- Upright of a welded machine bench with sheet panels: four stand at the corners and two halfway along the sides. 600 a year, all to be one part.
- Datum: its lower end, which stands on a 78 × 40 mm foot plate. The top rail, 40 mm wide, lies on its upper end at 606 mm.
- Other 40 mm rails butt against it between 279 and 319 mm.
- The side panel is fixed to its outward face with M4 screws at 30, 228 and 428 mm.
- At the corners an end panel is fixed to the neighbouring face, left or right, with M4 screws at 24, 214, 399 and 586 mm.
- Panels are 2 mm sheet and come off for service.
- Weight with lifting shock: about 0.7 kN a post.

Weight hardly matters here. In 40 × 40 × 4 mm tube, 0.7 kN over some 550 mm² is 1.3 MPa. The panel screws set the wall: 4 mm takes M4 with nearly six turns of thread, so the panels can come off again and again without inserts.

The 40 mm section matches the rails, so panels lie flat across post and rail alike. S235 tube is sawn square to 606 mm and welded between foot and top rail.

Left and right corners need the end panel's threads on opposite faces. I put the row of four on both, and the row of three on the outward face. Drawn so, one pattern fits all six places, but its spare threads would stay open inside the bench. All of them keep clear of the rails' joints.

The holes are drilled and tapped in a jig on the finished frame, since welding would pull them out of line with the panels. Until then all six posts are the same plain tube, so the spare rows are not needed to keep them one part. As drawn, 32 of a bench's 66 threads take no screw: leave those out when the frame is drilled, and show the other 34 on the frame's drawing, not the post's. The frame is then powder-coated.

The part in build123d (millimetres):

```python
"""Bench post, lying along X with its middle at the origin: its lower end is at X = -303, and its outward face looks to +Z."""

from collections import namedtuple
from build123d import *

HERE = Location()
UP = (0, 0, 1)
NORTH = (0, 1, 0)
SOUTH = (0, -1, 0)
LEAD_IN = 0.5
Metric = namedtuple("Metric", "pitch clearance counterbore head key")
METRIC = {
    3: Metric(0.5, 3.4, 6.5, 5.5, 2.5), 4: Metric(0.7, 4.5, 8, 7, 3), 5: Metric(0.8, 5.5, 10, 8.5, 4), 6: Metric(1, 6.6, 11, 10, 5),
    8: Metric(1.25, 9, 15, 13, 6), 10: Metric(1.5, 11, 18, 16, 8), 12: Metric(1.75, 13.5, 20, 18, 10), 16: Metric(2, 17.5, 26, 24, 14),
    20: Metric(2.5, 22, 33, 30, 17), 22: Metric(1.5, 23, 30, 26, 0), 25: Metric(1.5, 26, 36, 33, 0),  # 22 and 25: fine threads of sockets and glands
}
Holes = namedtuple("Holes", "kind way points d depth through above screw cored", defaults=(True, 0, 0, 0))


def tapped(way, points, screw, depth, through=False):
    return Holes("tap", way, points, screw, depth, through, 0, screw)


def aim(frame, way=UP):
    return tuple(round(v, 6) + 0.0 for v in (frame * Pos(*way)).position - frame.position)


def lathed(profile, at=HERE):
    """The solid that a closed outline of (radius, z) sweeps about Z."""
    return at * Solid.revolve(Face(Wire.make_polygon([(r, 0, z) for r, z in profile])), 360, Axis.Z)


def outline(points, radius=0):
    """A flat face from its corners, which may be rounded."""
    area = sum(a[0] * b[1] - b[0] * a[1] for a, b in zip(points, [*points[1:], points[0]]))
    face = Face(Wire.make_polygon(points if area > 0 else points[::-1]))
    return face.fillet_2d(radius, face.vertices()) if radius else face


def prism(face, z0, z1, at=HERE, mode=Mode.ADD):
    extrude(at * Pos(0, 0, z0) * face, z1 - z0, dir=aim(at), mode=mode)


def hole_profile(h):
    r, over = h.d / 2, 0.01
    if h.kind == "recess":
        return [(0, 0), (r, 0), (r, h.above), (0, h.above)]
    mouth = [(0, over), (r, over)]
    if h.kind == "seat":
        mouth = [(0, over), (r + LEAD_IN + over, over), (r, -LEAD_IN)]
    elif h.above:
        mouth = [(0, h.above + over), (METRIC[h.screw].counterbore / 2, h.above + over), (METRIC[h.screw].counterbore / 2, 0), (r, 0)]
    if h.through or h.kind == "seat":
        return [*mouth, (r, -h.depth - over * h.through), (0, -h.depth - over * h.through)]
    if h.kind == "drill":
        return [*mouth, (r, -h.depth), (0, -h.depth - 0.182 * h.d)]
    core, deep = pilot_hole(h)
    return [*mouth, (r, -h.depth), (core / 2, -h.depth), (core / 2, -deep), (0, -deep - 0.182 * core)]


def pilot_hole(h):
    """Diameter and depth of the hole that a tap or reamer follows."""
    if h.kind == "ream":
        return round(h.d - 0.2, 1), h.depth + 1.5
    pitch = METRIC[h.screw].pitch
    return round(h.d - pitch + 0.001, 1), h.depth + 3 * pitch


def drill(*patterns):
    for h in patterns:
        cutter = lathed(hole_profile(h))
        add([Plane(p, z_dir=h.way).location * cutter for p in h.points], mode=Mode.SUBTRACT)


Tube = namedtuple("Tube", "w h wall r")


def tube(s, length, mitred=False):
    """A hollow section along X about the origin; its mitres leave the -Y side the longer."""
    with BuildSketch(Plane.YZ) as wall:
        RectangleRounded(s.w, s.h, s.r)
        RectangleRounded(s.w - 2 * s.wall, s.h - 2 * s.wall, s.r - s.wall, mode=Mode.SUBTRACT)
    extrude(wall.sketch, length / 2 + s.w * mitred, both=True)
    if mitred:
        far, near = length / 2 + s.w, length / 2 - s.w
        prism(outline([(-far, -s.w), (far, -s.w), (near, s.w), (-near, s.w)]), -s.h, s.h, mode=Mode.INTERSECT)


SKID_TOP = 160
BENCH_TOP = 814
SKIN = 2
RAIL, PANEL_SCREW = Tube(40, 40, 4, 6), 4
POST_FOOT = (78, 40, 6)
FRAME_BOTTOM = SKID_TOP + POST_FOOT[2]
FRAME_TOP = BENCH_TOP - SKIN
POST_LENGTH = FRAME_TOP - RAIL.h - FRAME_BOTTOM
POST_SIDE_Z, POST_END_Z = (196, 394, 594), (190, 380, 565, 752)


def rail_holes(way, stations):
    """Tapped holes in one wall of a bench tube."""
    return tapped(way, [(x, way[1] * RAIL.w / 2, way[2] * RAIL.h / 2) for x in stations], PANEL_SCREW, RAIL.wall, True)


POST_Z = FRAME_BOTTOM + POST_LENGTH / 2
POST_HOLES = [rail_holes(UP, [z - POST_Z for z in POST_SIDE_Z]), *(rail_holes(way, [z - POST_Z for z in POST_END_Z]) for way in (NORTH, SOUTH))]
length = POST_LENGTH
holes = POST_HOLES

with BuildPart() as rail:
    tube(RAIL, length)
    drill(*holes)

result = rail.part
```
